- The output gear of a servo motor; it drives a gear on the customer's machine.
- Datum: the shaft's shoulder. The shaft is 22 h6 and ends 47 mm from it.
- A key, 8 wide and 40 long, has its middle 24 mm from the shoulder; its top lies 14 mm from the axis.
- Teeth to suit the machine: module 1.75, 28 teeth, 20°, 14 wide, lying 38 to 52 mm from the shoulder.
- A washer, 30 mm across and 5 thick, under an M6 screw in the shaft's end pulls the pinion home. It may stand at most 1 mm above the gear's face.
- Torque 9.55 N m continuous, 28.6 N m for 3 s, both ways.
- Oil mist; grease on the teeth. 4,000 a year.

The teeth carry 28.6 / 0.0245 = 1,167 N at peak. By Lewis, the root stress is 1,167 / (14 × 1.75 × 0.352) = 135 MPa, which C45 carries easily. Wear decides the treatment: the teeth are induction hardened, which costs less than case hardening an alloy steel.

The blank is turned, the keyway broached, the teeth hobbed and the bore ground. Tooth thickness is reduced slightly for backlash.

A counterbore of 31 mm sinks the washer. Its floor lies 47.5 mm from the shoulder, 0.5 mm beyond the shaft's end, so the screw clamps the pinion and not the shaft. The washer then stands 0.5 mm above the gear.

Behind the teeth the body steps from 42 to 34 mm. Even at 34 mm, about 2.1 mm of steel remains outside the corners of the keyway, which is 3.3 mm deep.

The model, in CadQuery:

```python
"""Pinion."""

import math
import cadquery as cq

SHAFT_D, SHAFT_END, SHAFT_SHOULDER = 22, 55, 8
KEY_W = 8
KEYWAY_HUB = 3.3
PINION_MODULE, PINION_TEETH, PINION_W, PINION_FRONT = 1.75, 28, 14, 60
PINION_L = PINION_FRONT - SHAFT_SHOULDER
PINION_HUB_D, PINION_HUB_L = 42, 12
PINION_NECK_D = 34
END_WASHER_D = 30
END_WASHER_AT = SHAFT_END + 0.5
BACKLASH = 0.1


def polar(r, angle):
    return r * math.cos(math.radians(angle)), r * math.sin(math.radians(angle))


def section(points):
    """The round piece of a half section."""
    return cq.Workplane("XZ").polyline(points).close().revolve(360, (0, 0, 0), (0, 1, 0))


def teeth(module, count, tip, root, thinner):
    """Involute teeth of 20 degrees, the first on +x."""
    pitch = module * count / 2
    base = pitch * math.cos(math.radians(20))
    involute = lambda r: math.tan(math.acos(base / r)) - math.acos(base / r)
    half = lambda r: math.degrees((math.pi * module / 2 - thinner) / (2 * pitch) + involute(pitch) - involute(max(r, base)))
    radii = [max(root, base) + (tip - max(root, base)) * k / 4 for k in range(5)]
    step = 360 / count
    wheel = cq.Workplane("XY").moveTo(*polar(root, -half(root)))
    for a in (k * step for k in range(count)):
        rising = [polar(r, a - half(r)) for r in radii]
        falling = [polar(r, a + half(r)) for r in reversed(radii)]
        if root < base:
            wheel = wheel.lineTo(*rising[0])
        wheel = (
            wheel.spline(rising[1:], includeCurrent=True)
            .threePointArc(polar(tip, a), falling[0])
            .spline(falling[1:], includeCurrent=True)
        )
        if root < base:
            wheel = wheel.lineTo(*polar(root, a + half(root)))
        wheel = wheel.threePointArc(polar(root, a + step / 2), polar(root, a + step - half(root)))
    return wheel.close()


def keyed_bore(d, length):
    """The keyway of a hub, toward +x."""
    return cq.Workplane("XY").box(d / 2 + KEYWAY_HUB, KEY_W, length, centered=(False, True, False))


def stepped(steps, edge=0.3):
    """The outline of rising steps, each with a lead-in; a low step is all lead-in."""
    points = []
    for d, a, b in steps:
        low = points and d / 2 - points[-1][0] < 2 * edge
        points += [*[(d / 2 - edge, a)] * (not low), (d / 2, a + math.copysign(2 * edge, b - a)), (d / 2, b)]
    return points


PINION_TIP = PINION_MODULE * (PINION_TEETH + 2) / 2
PINION_GEAR_AT = PINION_L - PINION_W
PINION_FLOOR = END_WASHER_AT - SHAFT_SHOULDER
PINION_OUTSIDE = stepped([(PINION_NECK_D, 0, PINION_GEAR_AT - PINION_HUB_L), (PINION_HUB_D, PINION_GEAR_AT - PINION_HUB_L, PINION_GEAR_AT), (2 * PINION_TIP, PINION_GEAR_AT, PINION_L)])
PINION_INSIDE = [(END_WASHER_D / 2 + 0.5, PINION_L), (END_WASHER_D / 2 + 0.5, PINION_FLOOR), (SHAFT_D / 2, PINION_FLOOR), (SHAFT_D / 2, 0.4), (SHAFT_D / 2 + 0.4, 0)]

pinion = (
    teeth(PINION_MODULE, PINION_TEETH, PINION_TIP, PINION_TIP - 2.25 * PINION_MODULE, BACKLASH)
    .extrude(PINION_W)
    .translate((0, 0, PINION_GEAR_AT))
    .union(cq.Workplane("XY").circle(PINION_HUB_D / 2).extrude(PINION_GEAR_AT))
    .intersect(section([*PINION_OUTSIDE[:-2], (PINION_TIP + 0.3, PINION_GEAR_AT + 1.2), (PINION_TIP + 0.3, PINION_L), *PINION_INSIDE]))
    .cut(keyed_bore(SHAFT_D, PINION_L))
)

result = pinion
```
